An infrared beam crosses the waste chute of a litter box to sense a paw, and a window on each side must let it through while keeping damp and ammonia from the electronics. With the beam's centre as origin on the outside of the chute's wall, the opening is a notch with a round top of 4.5 mm radius. It runs down to the wall's foot, 31.9 mm below, and widens by 3° a side. A foam gasket seals against the foot, so the window must end flush there. Behind the window sits a sensor board, 24 x 36 mm, whose face is 14 mm from the wall. Its 2.9 mm screws lie 10.5 and 25.5 mm below the beam. The window is fixed before the board's lead is plugged in, and has no other load. The need is 80,000 a year.

The window must pass infrared, close a notch and hold a board. Infrared-passing polycarbonate, moulded in a polished cavity, does all three in one piece. Ammonia can attack this plastic, so it needs an ageing test.

The pane is 2 mm thick and repeats the notch's shape on a larger scale: a round top 14 mm across, then sides that widen by 3° down to the foot. That leaves a margin of 2.5 mm all round for bonding and sealing to the wall. The lower edge is straight and ends level with the wall, so the gasket meets one continuous face.

Two round posts, 6 mm across at the tip, rise to 14 mm and set the board's distance. They stand below the beam, out of its way. Their pilots are 2.6 mm, wide for a 2.9 mm screw, because polycarbonate cracks under high hoop stress. The holes stop at the pane, which stays 2 mm thick and tight.

The part in CadQuery (millimetres):

```python
"""Port window."""

import math
import cadquery as cq

WALL = 3  # thickness of the deck that the gasket lies on
DRAFT = 0.7
POST = 6
PC_PILOT = 2.6  # for 2.9 screws in polycarbonate
WINDOW_T = 2
CEILING_Z = 121.5
DECK_Z = CEILING_Z + WALL
GASKET_T = 3
CHIMNEY_Z = DECK_Z + 0.7 * GASKET_T
GUARD_AT = (-121.5, 158.5)
GUARD_PANE = 14
GUARD_POST = 14
NOTCH_LEAN = 3  # edges of the windows' notches, where cavity and core shut on each other
GUARD_BEAM = 13.5
GUARD_SCREWS = [(0, 3), (0, -12)]


def tan(degrees):
    return math.tan(math.radians(degrees))


GUARD_POSTS = [(u, v - GUARD_BEAM) for u, v in GUARD_SCREWS]


def taper(d, z0, z1, draft=DRAFT):
    """A round boss or pin, d across at z0, that widens by draft a side on its way to z1."""
    length = abs(z1 - z0)
    return cq.Solid.makeCone(
        d / 2, d / 2 + length * tan(draft), length, cq.Vector(0, 0, z0), cq.Vector(0, 0, z1 - z0)
    )


def pilot(d, z0, z1):
    """A cored hole for a thread-forming screw, d across at its mouth z0."""
    return taper(d, z0, z1, -0.55)


height = GUARD_AT[1] - CHIMNEY_Z
top = GUARD_PANE / 2
bottom = top + height * tan(NOTCH_LEAN)

posts = cq.Workplane("XY").pushPoints(GUARD_POSTS)

window = (
    cq.Workplane("XY")
    .moveTo(-bottom, -height)
    .lineTo(bottom, -height)
    .lineTo(top, 0)
    .threePointArc((0, top), (-top, 0))
    .close()
    .extrude(WINDOW_T)
    .union(posts.eachpoint(lambda loc: taper(POST, GUARD_POST, 1).moved(loc)))
    .cut(posts.eachpoint(lambda loc: pilot(PC_PILOT, GUARD_POST, WINDOW_T).moved(loc)))
)

result = window
```
